Boards are lined up against a sliding ladder on our foam cutter. This foot joins one of its uprights to the guide. Datum: the upright's outer face, at deck level.

- Upright: 20 mm square aluminium, standing on the deck line. The first cross bar's screw head, 9.5 mm across, sits on its outer face 70 mm up.
- Guide block: top at deck level, centre 27 mm out, with four M4 threads on a 26 mm square.
- Table rail: top also at deck level, slot centre 80 mm out, outer edge at 95 mm. An M6 clamp lever screws into the slot to lock the ladder.

An inductive switch on the rail must detect the foot. The worst shove is 180 N along the guide, 570 mm up, and the upright must stay plumb afterwards. 24 a year.

The switch calls for steel, and two faces at a right angle make it a laser-cut S235 plate with one bend and two welded cheeks, powder coated.

The shove is a moment of 180 x 570 = 103 N m in the plane of the standing leg. At 36 wide and 5 thick that leg has 1080 mm³, so it sees 95 MPa. It ends at 62 mm, below the first cross bar's screw head.

The bend alone would be too weak. Each half of the standing leg pulls or pushes there with about 103 / 0.024 = 4.3 kN, and the block begins 10 mm out, 7.5 mm from the middle of the leg's thickness. That is 32 N m on 18 x 5² / 6 = 75 mm³, or about 430 MPa, where S235 yields at 235: the upright would stay leaning. So each side edge has a steel cheek 5 mm thick and 40 x 40 mm, with its outer corner cut off, welded to both legs across the bend. The cheeks' middles are 41 mm apart, so each takes 103 / 0.041 = 2.5 kN. Over the same 7.5 mm that is 19 N m on 5 x 40² / 6 = 1333 mm³, or 14 MPa.

The cheeks stand back 3 mm from the outer faces, and the weld fills that step from outside. It stays above the deck line and away from the block's screw heads, which end 1.5 mm short of the cheeks. Along the lying leg it has 33 mm of straight seam with a 2.1 mm throat. Even if that seam took the whole 2.5 kN, 24 mm from its middle, it would see 60 N m on 2.1 x 33² / 6 = 381 mm³, or 157 MPa, and 36 MPa from the force itself: 193 MPa, still below yield. The cheeks end 43 mm out, short of the table rail with its lever and switch.

Two M6 screws at 20 and 50 mm hold the upright. Each takes about 103 / 0.03 = 3.4 kN across its axis, which could shift an ordinary screw in its clearance hole. Both are countersunk, so their cones leave no play to lean in.

The lying leg is 95 mm long. It has four 4.5 mm holes for the block and one of 6.6 mm for the lever. The two nearest the standing leg end 1.75 mm from the bend, which would pull them oval, so they are drilled after bending, from below.

The model, in build123d:

```python
"""Stop foot. The cones of two countersunk screws leave its upright no play to lean in, and two welded cheeks stiffen its bend."""

from collections import namedtuple
from build123d import *

X = Vector(1, 0, 0)
BOTH = (-1, 1)
CELL = 30
HALF = CELL / 2
PLATE_R = 6
CLEAR = {3: 3.4, 4: 4.5, 5: 5.5, 6: 6.6, 8: 8.5}
TABLE_Y = 630
SUNK_HEAD = 13.44
UPRIGHT = 20
UPRIGHT_Y = 555
STOP_GUIDE_Y = 592
FOOT_T = 5
CHEEK_L, CHEEK_NOSE, SEAM = 40, 10, 3  # the cheeks stand back by the seam, which is welded from outside and stays above the deck line
BLOCK_HOLES = 26
Angle = namedtuple("Angle", "t width a b holes_a holes_b end_r slots", defaults=((),))
FOOT_Y = UPRIGHT_Y + UPRIGHT / 2
FOOT_HOLES = [(STOP_GUIDE_Y - FOOT_Y + s * BLOCK_HOLES / 2, t * BLOCK_HOLES / 2, CLEAR[4]) for s in BOTH for t in BOTH]
STOP_FOOT = Angle(FOOT_T, 36, TABLE_Y + CELL - FOOT_Y, 62, FOOT_HOLES + [(TABLE_Y + HALF - FOOT_Y, 0, CLEAR[6])], [(z, 0, CLEAR[6]) for z in (20, 50)], PLATE_R)


def angle(size):
    """One right-angle bend, with an inside radius of one thickness."""
    t = size.t
    with BuildPart() as bent:
        with BuildSketch(Plane.XZ) as side:
            Polygon((0, 0), (size.a, 0), (size.a, t), (t, t), (t, size.b), (0, size.b), align=None)
            fillet(side.vertices().sort_by_distance((t, t, 0))[0], t)
            fillet(side.vertices().sort_by_distance((0, 0, 0))[0], 2 * t)
        extrude(amount=size.width / 2, both=True)
        fillet(bent.edges().filter_by(Axis.Z).group_by(Axis.X)[-1], PLATE_R)
        fillet(bent.edges().filter_by(Axis.X).group_by(Axis.Z)[-1], size.end_r)
        for along, across, d in size.holes_a:
            with Locations((along, across, t)):
                Hole(d / 2, t)
        for along, across, d in size.holes_b:
            with Locations(Plane((t, across, along), z_dir=X)):
                Hole(d / 2, t)
        for along, across, d, travel in size.slots:
            with BuildSketch(), Locations((along, across)):
                SlotCenterToCenter(travel, d)
            extrude(amount=t, mode=Mode.SUBTRACT)
    return bent.part


with BuildPart() as foot:
    add(angle(STOP_FOOT))
    with Locations([Plane((FOOT_T, y, z), z_dir=X) for z, y, _ in STOP_FOOT.holes_b]):
        CounterSinkHole(CLEAR[6] / 2, SUNK_HEAD / 2, counter_sink_angle=90)
    for s in BOTH:
        with BuildSketch(Plane.XZ.offset(s * (STOP_FOOT.width + FOOT_T) / 2)), Locations((SEAM, SEAM)):
            Polygon((0, 0), (CHEEK_L, 0), (CHEEK_L, CHEEK_NOSE), (CHEEK_NOSE, CHEEK_L), (0, CHEEK_L), align=None)
        extrude(amount=FOOT_T / 2, both=True)

result = foot.part
```
